Close the servo's opening under the drone's right wing, and shield the arm that sticks out of it. Positions are from the aileron horn: inboard or outboard of it, ahead of the hinge line, and below the wing's skin.

The recess is 58.2 × 48.2 mm and 1 mm deep. It runs from 43 mm inboard to 15 mm outboard, and from 27 to 75 mm ahead. Behind it lies a frame with M2 threads 38.5 mm inboard and 10 mm outboard, both 50 mm ahead.

The servo's shaft is 55 mm ahead and 7 mm above the skin. Its arm, 4 mm inboard, swings fore and aft and reaches 8.4 mm below the skin. A 2 mm pushrod is hooked in the arm between 1 mm outboard and 9 mm inboard and runs aft to the horn, outside the skin. As the arm swings, the rod's hooked end comes up to 68.4 mm ahead. It is already fitted when the cover goes on.

Airflow at 25 m/s, sun, grass. 3,000 a year.

Sun and grass call for a plastic that weathers, and the shape has a bulge, so I injection-mould it in ASA with a 1 mm wall throughout.

The plate is 58 × 48 mm and fills the recess flush with the skin. Two 2.4 mm holes take M2 screws into the frame.

A fairing 17.5 mm wide and 30 mm long stands 11.5 mm below the plate. Inside it is 10.5 mm deep, which leaves about 2 mm under the arm's tip. Its sides lean in and its lower edges are rounded, for the air and for release from the mould; its two upright front corners are sharp.

The pushrod is the awkward neighbour. The fairing is open at its rear end, and from there a slot runs through the plate to its rear edge. The cover can so be lifted over the rod from below and removed without unhooking the linkage.

The model, in CadQuery:

```python
"""Right servo cover."""

import cadquery as cq

COVER_X, COVER_Y, COVER_WALL, COVER_SCREWS = (-43, 15), (-75, -27), 1, [(-38.5, -50), (10, -50)]
BLISTER_X, BLISTER_Y, BLISTER_DEEP = (-12, 5.5), (-72, -42), 11.5


def panel(xs, ys, plane=None):
    """A rectangle between those limits, ready to extrude or loft."""
    plane = plane or cq.Workplane("XY")
    return plane.moveTo(sum(xs) / 2, sum(ys) / 2).rect(abs(xs[1] - xs[0]), abs(ys[1] - ys[0]))


def grown(limits, by):
    return limits[0] - by, limits[1] + by


def blister(inset):
    """The fairing over the servo arm, from the plate's outer face down."""
    xs, ys = grown(BLISTER_X, -inset), (BLISTER_Y[0] + inset, BLISTER_Y[1])
    bottom = panel(xs, ys).workplane(offset=inset - BLISTER_DEEP)
    return (
        panel(grown(xs, -0.8), (ys[0] + 2, ys[1]), bottom)
        .loft(combine=True)
        .faces("<Z")
        .edges("not >Y")
        .fillet(2.5 - inset)
    )


def cover_slot():
    """Lets the cover go on over the pushrod."""
    return panel(
        grown(BLISTER_X, -COVER_WALL), (BLISTER_Y[0] + COVER_WALL, COVER_Y[1])
    ).extrude(COVER_WALL)


def cover_outside():
    return (
        panel(COVER_X, COVER_Y)
        .extrude(COVER_WALL)
        .edges("|Z")
        .fillet(3)
        .faces(">Z")
        .workplane(origin=(0, 0, COVER_WALL))
        .pushPoints(COVER_SCREWS)
        .hole(2 * 1.2)
        .union(blister(0))
    )


def make_left_servo_cover():
    return cover_outside().cut(blister(COVER_WALL)).cut(cover_slot())


left = make_left_servo_cover()

result = left.mirror("YZ")
```
